One terrain radar hangs beside the landing rail of each drone and looks at the ground; 100 brackets a year. The bracket lies level on a support edge with two M3 threads 60 mm apart. Call the line through them x = 0 and its middle y = 0. Two rail clamps, level with that edge, also support it from x = 3 to 37 at y = ±50. The radar is a 110 g box, 52 mm wide and 80 mm long, its middle at x = 67. It must hang below the bracket, on M3 screws at x 51, y 30 and x 83, y -30. Nothing may come beneath the radar. Stones and grass come from below, feet and hands from above, and landings reach 6 g.

Edge, clamps and radar top all lie in one plane, so a flat plate does the job with no bend. I laser-cut it from 2 mm 5052, with four 3.4 mm holes.

It measures 104 by 110 mm. That covers both rail clamps at y = ±50, so they carry it and the two edge screws only hold it down. It also covers the whole radar with 4 mm beyond its outer side, so a boot or a dropped tool lands on the plate and not on the sensor.

The radar's middle overhangs the clamps by 30 mm. At 6 g it pulls with 6.5 N, or 0.2 N m at the clamps' edge, which bends a plate 110 mm wide and 2 mm thick with about 3 MPa. Thickness is there for handling, not for the radar. Nor does it make the plate a step: a person's 800 N over the radar's middle is 24 N m at the clamps' edge, or about 330 MPa, and 5052-H32 yields at about 190 MPa. So the upper face says NO STEP over the radar, in letters 10 mm high that read from the plate's outer side. They are engraved 0.2 mm deep after the black anodising, so that they show bright. A foot that ignores them still bends the plate.

The model, in build123d:

```python
"""Radar plate. x counts from the drone's middle: the line through the edge's two threads, x = 0 in the brief, is x = 309 here. z = 0 is the underside."""

from build123d import *

RAIL_X = 329
RAIL_CLAMP_D = 17
RAIL_PLATE_T = 6
RAIL_PLATE_X = RAIL_X - RAIL_CLAMP_D - RAIL_PLATE_T
RADAR_PLATE, RADAR_X, RADAR_SCREW_Y = (100, 110, 2), 376, 30
CLEAR = {3: 3.4, 4: 4.5, 5: 5.5, 6: 6.6, 8: 8.5}
SIDES = (1, -1)
RADAR_PLATE_X = RAIL_PLATE_X + RAIL_PLATE_T / 2
RADAR_SCREWS = [(RADAR_X + x, y) for x, y in ((-16, 30), (16, -30))]
WARNING_SIZE, WARNING_DEPTH = 14, 0.2  # font size, whose capitals are 10 high; engraved after anodising

with BuildPart() as plate:
    with BuildSketch():
        with Locations((RAIL_PLATE_X + RADAR_PLATE[0] / 2 - 2, 0)):
            RectangleRounded(RADAR_PLATE[0] + 4, RADAR_PLATE[1], 2)
        with Locations(*[(RADAR_PLATE_X, s * RADAR_SCREW_Y) for s in SIDES], *RADAR_SCREWS):
            Circle(CLEAR[3] / 2, mode=Mode.SUBTRACT)
    extrude(amount=RADAR_PLATE[2])
    with BuildSketch(Plane.XY.offset(RADAR_PLATE[2])):  # reads from the outer side
        with Locations((RADAR_X, 0)):
            Text("NO STEP", font_size=WARNING_SIZE, rotation=90)
    extrude(amount=-WARNING_DEPTH, mode=Mode.SUBTRACT)

result = plate.part
```
